Background: a window cleaning robot mists the glass ahead of itself. This part fills a window in its front wall and carries the atomiser. Datum: where the spray axis meets the wall's outer face; x forward, y to the robot's left, z away from the glass, mm.

Requirements:
- Spray direction (0.616, 0.682, −0.394), open to the front.
- Atomiser: a disc in a silicone ring, 16.4 across and 3 thick, front face 17.3 back along the axis; the middle 12 mm stays free. A cup of 16.2 bore and 19.8 outside clamps it from behind and starts 16.5 back.
- Window: middle y −4.5, from z −4.6 to 13.6, 42.9 wide at the foot; its sides lean in 4°. The wall's inner face is at x −2.5.
- Hooks beyond both ends of the window hold whatever lies between x −2.5 and −4.1.
- The lower housing has a notch under the window, y −13.1 to 15.2, down to z −11.6; close it.
- Wet with cleaning fluid; 40,000 a year.

The spray axis slants 52° from the wall's normal. Moulded into the housing, this bore would need its own slanting core there; as a separate ABS moulding it lies along the pull of its own mould. That is why the part is drawn with the spray axis upright.

The front panel fills the window with 0.2 mm of gap and has the same 4° sides. Behind it a flange 1.4 mm thick laps the wall by 1.8 mm and slides up behind the hooks, so no screw is needed. A tongue below closes the notch in the lower housing. Along the spray axis the flange's step is undercut at the top and at the robot's right, and so is the corner on that side of the tongue; the mould needs slides there.

A bore, 17.2 mm across at the face, runs back to a floor 1.3 mm thick, with a 12 mm mouth that leaves the disc free. On the back of the floor stands a pilot, 16 mm across and 0.8 mm high. It centres the cup and presses on the atomiser's ring, which seals there. A tube round the bore joins the floor to the panel.

The room cut for the cup passes close to the corner where the panel's top meets the flange. Under the brief's window, a room 21.2 mm across would leave 0.02 mm of wall there, in effect a slit into the housing, and one of 20.4 mm only 0.4 mm. So the room is 20.4 mm across, which leaves 0.3 mm round the cup, and panel and flange reach 1 mm higher, the panel to z 14.4; that leaves 0.9 mm of wall. The housing's designer is asked to raise the top of the window by 1 mm too, from z 13.6 to 14.6; without that the panel doesn't fit.

CAD program (FreeCAD, mm):

```python
"""Right nozzle insert.

It is built in the robot's frame, where the brief's datum lies at (121.2, -41.8, 24.6), and then moved: the result has its origin at the datum and z along the spray.
"""

import FreeCAD as App
import Part
from FreeCAD import Vector
from math import cos, radians, sin, tan

DRAFT, FINE_DRAFT = 1, 0.6
SHUT_DRAFT = 4  # the edges of windows and notches lean
THIN = 1.6
WIDTH = 224
BELLY = 13
SEAM = 20
INSERT_Y, INSERT_W, INSERT_TOP, INSERT_R, INSERT_TONGUE = 48.7, 42.5, 39, 3, (29.3, 57)  # the top leaves 0.9 of wall beside the cup's room
INSERT_FACE, INSERT_STEP, INSERT_BACK, INSERT_LAP = 121.2, 118.6, 117.2, 2
NOZZLE_Y, NOZZLE_Z, NOZZLE_D, NOZZLE_SLANT, NOZZLE_DIP = 44.2, 24.6, 17.2, 52, 30
NOZZLE_SHIFT = 2.4  # both inserts sit this far to the left
NOZZLE_DEPTH, NOZZLE_FLOOR, NOZZLE_MOUTH, NOZZLE_PILOT = 16.5, 1.3, 12, (16, 0.8)  # depths are measured along the jet


def polar(r, angle):
    return r * cos(radians(angle)), r * sin(radians(angle))


def lean(height, draft=DRAFT):
    return abs(height) * tan(radians(draft))


def jet(side):
    """The way a nozzle sprays: forward, inward and toward the glass."""
    forward, aside = polar(1, NOZZLE_SLANT)
    inward, down = polar(aside, NOZZLE_DIP)
    return Vector(forward, -side * inward, -down)


def nozzle(side, depth=0):
    """The centre of the nozzle's bore, so far behind the wall."""
    return Vector(INSERT_FACE, side * NOZZLE_Y + NOZZLE_SHIFT, NOZZLE_Z) - jet(side) * depth


def plug(side, depth, radius, length, draft):
    """A round plug that starts at a depth and runs back along the jet, narrowing by its draft."""
    return Part.makeCone(radius, radius - lean(length, draft), length, nozzle(side, depth), jet(side) * -1)


def insert_frame(side):
    """A nozzle insert's own frame: z along the jet, x downward in the front wall."""
    z_dir = jet(side)
    x_dir = z_dir.cross(Vector(-side, 0, 0)).normalize()
    return App.Placement(nozzle(side), App.Rotation(x_dir, z_dir.cross(x_dir), z_dir, "ZXY"))


def insert_plate(side, back, front, grow=0.0):
    """A layer of a nozzle insert that fills its window, with the tongue below the seam."""
    middle, high = side * INSERT_Y + NOZZLE_SHIFT, INSERT_TOP + grow
    wide = INSERT_W / 2 + grow
    narrow = wide - lean(high - SEAM, SHUT_DRAFT)
    left, right = sorted(side * y + NOZZLE_SHIFT for y in INSERT_TONGUE)
    outline = [
        (left, BELLY), (right, BELLY), (right, SEAM), (middle + wide, SEAM),
        (middle + narrow, high), (middle - narrow, high), (middle - wide, SEAM), (left, SEAM),
    ]
    points = [Vector(back, y, z) for y, z in outline]
    plate = Part.Face(Part.makePolygon(points + points[:1])).extrude(Vector(front - back, 0, 0))
    corners = [
        e for e in plate.Edges
        if abs(e.CenterOfMass.x - (back + front) / 2) < 0.01 and e.CenterOfMass.z > high - 0.01
    ]
    return plate.makeFillet(INSERT_R + grow, corners)


side = -1

moulding = insert_plate(side, INSERT_STEP, INSERT_FACE)
moulding = moulding.fuse(insert_plate(side, INSERT_BACK, INSERT_STEP, INSERT_LAP)).removeSplitter()

# carries the atomiser
tube = plug(side, -15, NOZZLE_D / 2 + THIN + 0.3, 15 + NOZZLE_DEPTH, FINE_DRAFT)
tube = tube.cut(Part.makeBox(WIDTH, WIDTH, WIDTH, Vector(INSERT_BACK, -WIDTH / 2, -WIDTH / 2)))
moulding = moulding.fuse(tube).removeSplitter()
moulding = moulding.cut(plug(side, -15, NOZZLE_D / 2 + lean(15, FINE_DRAFT), 15 + NOZZLE_DEPTH - NOZZLE_FLOOR, FINE_DRAFT))

# room for the cup, round a pilot that presses on the atomiser's ring
moulding = moulding.cut(plug(side, NOZZLE_DEPTH, NOZZLE_D / 2 + THIN, 8, -DRAFT))
moulding = moulding.fuse(plug(side, NOZZLE_DEPTH, NOZZLE_PILOT[0] / 2, NOZZLE_PILOT[1], 5)).removeSplitter()

reach = NOZZLE_FLOOR + 0.5
mouth = Part.makeCylinder(NOZZLE_MOUTH / 2, 2 * reach, nozzle(side, NOZZLE_DEPTH + reach), jet(side))
moulding = moulding.cut(mouth).removeSplitter()

result = moulding.transformed(insert_frame(side).inverse().toMatrix())
Part.show(result)
```
